Under each motor of a spraying drone, one piece must hold the motor's housing to the arm and carry a spray tube. Datum: where the motor's axis crosses the arm's axis; x outward, z up.

The arm is a tube 40 mm outside with a 1 mm wall, ending at x 32. A hose leaves its underside through a grommet 21 mm across at x -85. The housing sits on the tube's upper half; its foot ends at z 13.6 and takes M3 screws from below at x -26 and 5, y ±24. The tube has a hole for a 3 mm rivet underneath at x -42, to set the housing upright.

The spray tube hangs on a 4 mm bolt across the arm at x -4, z -34. Its fork is 19 mm wide with a slot of 8.1 mm, has ears of 11.5 mm radius, and must swing when knocked.

The rotor lifts with 177 N. Chemicals drip here. 1,800 a year.

The section hardly changes along the arm, so an extruded 6061-T6 profile gives nearly all the form. It is sawn to 85 mm, from x -53 to the tube's end, and milled only for lug, holes and screw seats. At 1,800 a year that saves most of the cutting.

The profile is a cradle with a 40 mm round seat and a straight mouth 42 mm wide above it. Its top ends at z 13, 0.6 mm below the housing's foot, so the four screws pull both pieces onto the tube before they can meet. Lift acts at x 0, near the outer pair, which carries about 177 × 26 / 31 = 148 N.

Milling cuts the rib under the cradle to an 8 mm lug with a rounded end. The cradle's underside lies 12 mm above the bolt, so the fork's ears swing past with 0.5 mm to spare. The aluminium stays plain, so its resistance to the drips is to be tested.

The part in FreeCAD (millimetres):

```python
"""Pod clamp."""

import math

import FreeCAD as App
import Part
from FreeCAD import Vector

MOTOR_R = 850
TUBE_D = 40
TUBE_END = 882
RIVET_HOLE = 3.1
CLAMP_FROM = -53
CLAMP_W = 54
CLAMP_TOP = 13
CLAMP_D = 44
CLAMP_SEAT_Z = -3
CLAMP_SEAT_D = 7
CLAMP_HOLE = 3.2
CLAMP_MOUTH, CLAMP_RIVET_X = 42, -42  # the rivet sets the pod upright on its tube
CLAMP_TO = TUBE_END - MOTOR_R
CLAMP_SCREWS = [(x, y) for x in (-26, 5) for y in (-24, 24)]
DROP_X = -4
DROP_Z = -34
DROP_LUG_W = 8
DROP_LUG_R = 7
DROP_LUG_FILLET = 3.5
CLEVIS_HOLE = 4.2


def both_sides(half):
    return [*half, *[(-x, y) for x, y in reversed(half)]]


def rod(d, start, end):
    start, end = Vector(*start), Vector(*end)
    return Part.makeCylinder(d / 2, (end - start).Length, start, end - start)


def clamp_section():
    """The cradle's profile."""
    outline = both_sides([
        (TUBE_D / 2, 0), (CLAMP_MOUTH / 2, 2), (CLAMP_MOUTH / 2, CLAMP_TOP),
        (CLAMP_W / 2, CLAMP_TOP), (CLAMP_W / 2, CLAMP_SEAT_Z), (16, -16), (7, -CLAMP_D / 2),
    ])
    points = [Vector(CLAMP_FROM, y, z) for y, z in outline]
    bore = Part.Arc(points[-1], Vector(CLAMP_FROM, 0, -TUBE_D / 2), points[0])
    return Part.Face(Part.Wire([*Part.makePolygon(points).Edges, bore.toShape()]))


def drop_lug():
    """The spray tube's lug, with a bar on top that sinks into the cradle."""
    def at(x, z):
        return Vector(DROP_X + x, -DROP_LUG_W / 2, z)

    r, f, top = DROP_LUG_R, DROP_LUG_FILLET, -CLAMP_D / 2
    bulge = f * (1 - math.sqrt(0.5))
    bar = [at(x, z) for x, z in both_sides([(r + f, top), (20, top), (20, top + 1)])]
    outline = Part.Wire([
        *Part.makePolygon(bar).Edges,
        Part.Arc(bar[-1], at(-r - bulge, top - bulge), at(-r, top - f)).toShape(),
        Part.LineSegment(at(-r, top - f), at(-r, DROP_Z)).toShape(),
        Part.Arc(at(-r, DROP_Z), at(0, DROP_Z - r), at(r, DROP_Z)).toShape(),
        Part.LineSegment(at(r, DROP_Z), at(r, top - f)).toShape(),
        Part.Arc(at(r, top - f), at(r + bulge, top - bulge), bar[0]).toShape(),
    ])
    lug = Part.Face(outline).extrude(Vector(0, DROP_LUG_W, 0))
    return lug.cut(rod(CLEVIS_HOLE, (DROP_X, -DROP_LUG_W, DROP_Z), (DROP_X, DROP_LUG_W, DROP_Z)))


section = clamp_section()
clamp = section.extrude(Vector(CLAMP_TO - CLAMP_FROM, 0, 0))
clamp = clamp.fuse(drop_lug()).removeSplitter()
for x, y in CLAMP_SCREWS:
    clamp = clamp.cut(rod(CLAMP_HOLE, (x, y, -TUBE_D), (x, y, CLAMP_TOP)))
    clamp = clamp.cut(rod(CLAMP_SEAT_D, (x, y, -TUBE_D), (x, y, CLAMP_SEAT_Z)))
clamp = clamp.cut(rod(RIVET_HOLE, (CLAMP_RIVET_X, 0, 0), (CLAMP_RIVET_X, 0, -CLAMP_D)))

result = clamp.removeSplitter()
Part.show(result)
```
